- Stiffens a 3.4 mm steel floor under a cart's steering gearmotor; one stands each side, with its inner face 66 mm from the centreline. 80 a year.
- Datum: the gearmotor's axis and the floor's underside.
- Chain pull on the gearmotor: up to 7.4 kN, 29 degrees to either side of straight ahead (6.5 kN forward and 3.6 kN sideways), 41 mm below the floor's top, shared by the two ribs.
- Ahead: a beam whose flat underside is level with the floor's and ends 214 mm ahead of the axis.
- Behind: a bulkhead face, 143.2 mm behind the axis, reaching far below the floor.
- Gearmotor bolts: M10 with 20 mm washers, 50 mm from the centreline, 50 mm ahead of the axis and 50 mm behind it.
- Moving below: a screw head that sweeps past 21.3 mm under the floor. Nothing may touch it.

The sweeping screw head sets the depth. At 18.3 mm the rib clears it by 3 mm, and that has to be enough stiffness.

Half the forward pull times its 40.7 mm lever is 132 N m. With the floor held 207 mm ahead of the axis and 143 mm behind it, that puts 132 / 350 = 0.38 kN on each rib's front end. The sideways pull tips the gearmotor: 3.6 kN x 40.7 mm, over the 138 mm between the ribs, lifts one and presses on the other with 1.06 kN, and the front end takes 1.06 x 143 / 350 = 0.43 kN of it. On the lifted rib the two add up, so at the front bolts, 157 mm behind the floor's front edge, (0.38 + 0.43) x 157 = 127 N m bends it. A 6.35 mm rib welded to the floor, with a 60 mm strip of it acting as a flange, sees about 170 MPa at its lower edge. S235 yields at 235 MPa, so it suits. The rib without the floor would be overloaded, so the weld between them matters.

It is a plain strip, 383 mm long, laser cut. It butts against the bulkhead and runs about 25 mm under the beam's flat face, which gives room for a weld there and takes the load past the floor's front joint. The washers stay 6 mm clear of it.

The model, in CadQuery:

```python
"""Floor rib. One each side of the steering gearmotor takes its chain's pull to the front beam and the bulkhead.

The origin is at the floor's front edge, 207.2 ahead of the gearmotor's axis, and at the rib's lower edge, 18.3 below the floor's underside.
x runs to the rear, y up, and z through the rib's thickness.
"""

import math
import cadquery as cq

GAUGE_10 = 3.42
PLATE_5 = 4.76
PLATE_6 = 6.35
POST_TUBE = (50.8, 50.8, 4.76, 6)
FRONT_TUBE = (127, 114.3, 4.76, 9.5)
FRAME_TOP = 345
DECK_TOP = FRAME_TOP + PLATE_6
POST = POST_TUBE[0]
FRONT_POST = 510
FRAME_FRONT = FRONT_POST - POST / 2
BULKHEAD_X = FRAME_FRONT - PLATE_6
FRONT = 3
FRONT_TOP = DECK_TOP - PLATE_5
FRONT_BOTTOM = FRONT_TOP - FRONT_TUBE[1]
BEAM_REAR, BEAM_CORNER = FRONT + FRONT_TUBE[0], FRONT_TUBE[3]
FLOOR_Z = FRONT_BOTTOM
FLOOR_FRONT = BEAM_REAR - BEAM_CORNER + math.sqrt(BEAM_CORNER**2 - (BEAM_CORNER - GAUGE_10) ** 2)  # against the beam's round edge
FLOOR_RIB_BOTTOM = 214
FLOOR_RIB_FRONT = 95

rib = (
    cq.Workplane("XY", origin=(FLOOR_RIB_FRONT - FLOOR_FRONT, 0, 0))
    .box(BULKHEAD_X - FLOOR_RIB_FRONT, FLOOR_Z - FLOOR_RIB_BOTTOM, PLATE_6, centered=False)
    .edges("|Z")
    .fillet(2)
)

result = rib
```
